- Job: tie the front pair of a drone's arms to the rear pair from below, and clamp their inner ends.
- Datum: the craft's centre, in the plane of the arms' undersides. The inner ends cover the centre line from 24.5 to 36.5 mm fore and aft of it.
- Four M3 cap screws pass upward at 6.2 mm to each side and 30 mm fore and aft.
- Four other screw heads, 5.5 mm across, hang 3 mm below the same plane at 14.5 mm to each side and 30 mm fore and aft.
- Each arm tries to pivot under its rotor's thrust; if one keel screw alone held it, that screw would carry 49 N. The left and right screws of a pair also pull apart, with up to 180 N.
- It is slackened whenever an arm is changed.
- Mass and cost count. 150 a year, flown in dry weather.

A strip with four holes is enough, routed from 2 mm phenolic laminate. The loads are small: 49 N under a screw head, and 180 / (3 x 2) = 30 MPa where a screw bears on its hole.

The neighbouring screw heads set the width. Their inner edges lie 14.5 - 2.75 = 11.75 mm from the centre line, so the ends are 21 mm wide and clear them by 1.25 mm. That still leaves 2.7 mm of laminate beside each 3.2 mm hole.

At 69 mm long, the strip ends 34.5 mm from the centre, so it covers most of each arm's inner end without standing out past it.

Between the pairs there is nothing to clamp, so the strip narrows to 14.6 mm to save weight. Large radii lead into the waist, which leaves no sharp corner to start a crack. It is the same front to back and on both faces, so it can't be fitted wrongly.

CAD program (CadQuery, mm):

```python
"""Keel plate. The origin is at the craft's centre on the plate's underside, KEEL_T below the arms' undersides."""

import cadquery as cq

KEEL_T = 2
POST_Y = 30
KEEL_SCREW_X = 6.2
M3_CLEAR = 3.2
CORNERS = [(1, -1), (-1, -1), (-1, 1), (1, 1)]  # front left, front right, rear right, rear left


def four(x, y, centre_y=0):
    return [(sx * x, centre_y + sy * y) for sx, sy in CORNERS]


def both_sides(half):
    """Corners (x, y, radius) of one side, followed by their mirror images."""
    return half + [(-x, y, r) for x, y, r in reversed(half) if x]


def all_round(quarter):
    """Corners of the quarter from +y to +x, repeated in the other three."""
    return both_sides(quarter + [(x, -y, r) for x, y, r in reversed(quarter) if y])


KEEL_SCREWS = four(KEEL_SCREW_X, POST_Y)
QUARTER = [(10.5, 34.5, 3.5), (10.5, 26, 15), (7.3, 13, 40)]

plate = cq.Workplane("XY").polyline([c[:2] for c in all_round(QUARTER)]).close().extrude(KEEL_T)

# the waist first, the end corners last
for _, y, r in reversed(QUARTER):
    plate = plate.edges("|Z").filter(lambda e: abs(abs(e.Center().y) - y) < 0.01).fillet(r)

result = (
    plate.faces(">Z")
    .workplane(origin=(0, 0, KEEL_T))
    .pushPoints(KEEL_SCREWS)
    .hole(M3_CLEAR)
)
```
